This is the sliding body of a rotary knife head. It carries the motor and front bearing, and moves 9.5 mm along its axis to set the slice. One per machine, 200 a year.

All distances run back from the blade's face at the thinnest setting. A plastic guide with a 56 mm bore holds the body from 16 to 54 mm. The spindle's flange ends at 7 mm. Behind it come a shaft seal, 32 mm outside and 7 mm long, and a 6002 bearing, 32 × 9 mm, whose rear face is at 24.5 mm. The motor's stator, 50 mm outside, lies from 58 to 88 mm and is bonded in. An end cap closes the back at 116 mm; its 49.97 mm spigot reaches 12 mm in, with three M3 screws from the side at 110 mm.

At worst, the blade's rim, 70 mm off the axis, takes 150 N along the axis and 340 N across it. Fat and washing water reach the front.

Seal, bearing, stator and end cap must share one axis, so the quill is turned from aluminium 6061-T6, which also leads the motor's heat away. It is hard anodised, because it slides in the guide and meets fat. All sizes here and in the model hold after anodising. A coat 0.05 mm thick adds about 0.025 mm to each surface, so the bores are turned 0.05 mm wider and the outside 0.05 mm smaller.

The outside is 55.92 mm, which gives 0.08 mm of play in the guide. From the front, a 32.03 mm bore takes seal and bearing, with room for retaining compound. The bearing stops on a shoulder that is open to 27 mm. Behind it, the bore widens to 47.4 mm, and then to 50 mm for the stator, which stops on that step. The same 50 mm bore takes the cap's spigot.

The rear wall is 2.96 mm thick. At the thickest slice the blade stands 25.5 mm ahead of the guide. Even both loads together, 150 × 0.07 + 340 × 0.0255 = 19 N m, would stress that wall by only 3 MPa. Three 3.4 mm cross holes take the cap's screws, well behind the guide at both ends of travel.

The model, in CadQuery:

```python
"""Quill. z = 0 is the blade's face at the thinnest setting, and z points forward, so distances back from the face are negative."""

import cadquery as cq

BOND = 0.03
CLEAR = {3: 3.4, 4: 4.5, 5: 5.5, 6: 6.6, 8: 9}
QUILL_D, QUILL_Z, STATOR_D, STATOR_Z = 56, (-116, -8), 50, (-88, -58)
FRONT_BEARING_Z = -24.5

back, front = QUILL_Z

# 32 bore for a 6002 bearing and the seal, 50 for the stator
profile = [
    (STATOR_D / 2, back),
    ((QUILL_D - 0.08) / 2, back),
    ((QUILL_D - 0.08) / 2, front),
    ((32 + BOND) / 2, front),
    ((32 + BOND) / 2, FRONT_BEARING_Z),
    (27 / 2, FRONT_BEARING_Z),
    (27 / 2, FRONT_BEARING_Z - 8),
    (47.4 / 2, FRONT_BEARING_Z - 8),
    (47.4 / 2, STATOR_Z[1]),
    (STATOR_D / 2, STATOR_Z[1]),
]
quill = cq.Workplane("XZ").polyline(profile).close().revolve(360, (0, 0, 0), (0, 1, 0))

quill = quill.faces("<Z").edges("%CIRCLE").chamfer(0.5)
quill = quill.faces(">Z").edges(cq.selectors.RadiusNthSelector(-1)).chamfer(1)
quill = quill.faces(">Z").edges(cq.selectors.RadiusNthSelector(0)).chamfer(0.8)
quill = quill.edges("%CIRCLE").edges(cq.selectors.RadiusNthSelector(0)).chamfer(0.3)

# Clearance holes for the end cap's M3x8 button screws
screw_hole = (
    cq.Workplane("YZ", origin=(QUILL_D / 2 - 8, 0, back + 6))
    .circle(CLEAR[3] / 2)
    .extrude(8 + 1)
)
for angle in (90, 210, 330):
    quill = quill.cut(screw_hole.rotate((0, 0, 0), (0, 0, 1), angle))

result = quill
```
